A push-button console on a welding cell needs a leg that also brings its cables up out of sight. The leg is welded to a flat foot plate below and, 869 mm higher on its axis, to a head plate that slopes at 48° and has a 40 mm cable hole; six panel sockets with M20 × 1.5 threads, up to 26 mm across, enter it from the operator's left, low down, where their leads come off the floor. Someone may lean on the console's top edge with 500 N, 1,250 mm above the foot plate; we build 12 a year.

A closed tube is both leg and cable duct. I take 80 × 80 × 3 mm box section in S235, sawn square below and mitred at 48° above, so the head plate lies flat on it without a wedge. The cut runs from about 824 to 913 mm.

The six M20 × 1.5 holes go in the left wall, 50 mm apart from 150 to 400 mm above the foot. That leaves 24 mm between neighbouring sockets for fingers and plugs. A 3 mm wall gives each socket two turns of thread, enough for a panel socket that is only plugged and unplugged.

Leaning bends the post most at its foot: 500 N × 1.25 m = 625 Nm, or about 30 MPa, and the section through the lowest hole sees about as much. The wall is chosen for the threads and for welding, with strength to spare.

The part in CadQuery (millimetres):

```python
"""Console post, drawn lying down: x runs up from the foot plate's upper face, y away from the operator, and z to the operator's left."""

import math
import cadquery as cq

PLINTH_TUBE, PLINTH_SKIN = (100, 100, 3), 5
PLINTH_TOP = PLINTH_TUBE[1] + PLINTH_SKIN
CONSOLE_AT, CONSOLE_SLOPE = (-96, 850, 1000), 48
CONSOLE_D = 230
CONSOLE_POST, CONSOLE_POST_X, CONSOLE_FOOT = (80, 80, 3), 205, (280, 280, 8)
POST_INLETS = [(x, 0) for x in range(150, 401, 50)]
CONSOLE_HEAD = (400, 240, 6)  # spreads a push on the console into its post
SLOPE = math.radians(CONSOLE_SLOPE)
POST_MEETS = (CONSOLE_POST_X - CONSOLE_AT[0] - (CONSOLE_D + CONSOLE_HEAD[2]) * math.sin(SLOPE)) / math.cos(SLOPE)
CONSOLE_POST_HIGH = CONSOLE_AT[2] - (CONSOLE_D + CONSOLE_HEAD[2]) * math.cos(SLOPE) + POST_MEETS * math.sin(SLOPE) - PLINTH_TOP - CONSOLE_FOOT[2]


def hollow_section(tube, length):
    """Box section along x."""
    w, h, wall = tube
    outer = cq.Workplane("YZ").rect(w, h).extrude(length).edges("|X").fillet(2 * wall)
    inner = cq.Workplane("YZ").rect(w - 2 * wall, h - 2 * wall).extrude(length).edges("|X").fillet(wall)
    return outer.cut(inner)


w, h, wall = CONSOLE_POST
high, rise = CONSOLE_POST_HIGH, w * math.tan(SLOPE)

slope_cut = (
    cq.Workplane("XY")
    .polyline([(high - rise, -w), (high + rise, w), (high + 2 * rise, w), (high + 2 * rise, -w)])
    .close()
    .extrude(h, both=True)
)
inlets = cq.Workplane("XY").pushPoints(POST_INLETS).circle(20 / 2).extrude(h)

result = hollow_section(CONSOLE_POST, high + rise).cut(slope_cut).cut(inlets)
```
